Cell cultures dry out unless the incubator's air stays humid. This part holds 3 L of water on the chamber floor, where the circulating air passes over it, and is lifted out by hand for refilling and cleaning.

All heights are from the flat chamber floor. The air ducts at the sides leave 474 mm between them, and the chamber is 508 mm deep. On its way out the part must rise over the door sill, 25.5 mm high, and pass under the front lip of the lowest shelf, at 81 mm. It should stay level meanwhile, since it may still be full: the water alone weighs 3 kg. The door opening is 485 mm wide.

Conditions are 37 °C and standing water for weeks, then steam at 121 °C. No corner may be hard to wipe. The yearly number is 3,000.

Standing water for weeks and then steam call for stainless 304. Drawing the pan from one 0.8 mm blank gives a vessel without seams to leak or hold dirt.

The way out sets the height. Between the sill and the shelf's lip there are 81 - 25.5 = 55.5 mm. A 48 mm pan passes level with 7.5 mm to spare; a 60 mm one would not.

The hollow is 332 x 272 mm at the top. Three litres over about 0.0875 m² stand 34 mm deep, so the water stays some 13 mm below the rim while the pan is carried.

The shape follows the draw. The sides slope by 3°, the corners have 32 mm radii, the floor meets the sides in 10 mm, and the rim turns out over 4 mm. The same radii make it easy to wipe. The rim, 10 mm wide with its radius, stiffens the thin sides and gives fingers a hold for the 3.9 kg of pan and water.

The part in build123d (millimetres):

```python
"""Humidity pan."""

from build123d import *

PAN_W = 332
PAN_D = 272
PAN_H = 48
PAN_RIM = 10
PAN_WALL = 0.8
CUT = Mode.SUBTRACT


def level(z=0):
    return Plane.XY.offset(z)


def block(x0, x1, y0, y1, z0, z1, mode=Mode.ADD):
    with Locations((min(x0, x1), y0, z0)):
        Box(abs(x1 - x0), y1 - y0, z1 - z0, align=Align.MIN, mode=mode)


def slab(width, height, radius, z0, z1, draft=0):
    with BuildPart() as piece:
        with BuildSketch(level(z0)):
            RectangleRounded(width, height, radius)
        extrude(amount=z1 - z0, taper=draft)
    return piece.part


def pan_form(grow):
    """The pan's hollow (0) or its outside (one wall), under a slab that forms the rim."""
    with BuildPart() as form:
        add(slab(PAN_W + 2 * grow, PAN_D + 2 * grow, 32 + grow, PAN_H - grow, PAN_WALL - grow, 3))
        fillet(form.faces().sort_by(Axis.Z)[0].edges(), 10 + grow)
        block(-PAN_W, PAN_W, -PAN_D, PAN_D, PAN_H - grow, PAN_H + 20)
        rim = [edge for edge in form.edges().filter_by_position(Axis.Z, PAN_H - grow - 0.01, PAN_H - grow + 0.01) if edge.length < 1.5 * PAN_D]
        fillet(rim, 4.8 - grow)
    return form.part


with BuildPart() as pan:
    add(pan_form(PAN_WALL))
    add(pan_form(0), mode=CUT)
    add(slab(PAN_W + 2 * PAN_RIM, PAN_D + 2 * PAN_RIM, 32 + PAN_RIM, -1, PAN_H + 1), mode=Mode.INTERSECT)

result = pan.part
```
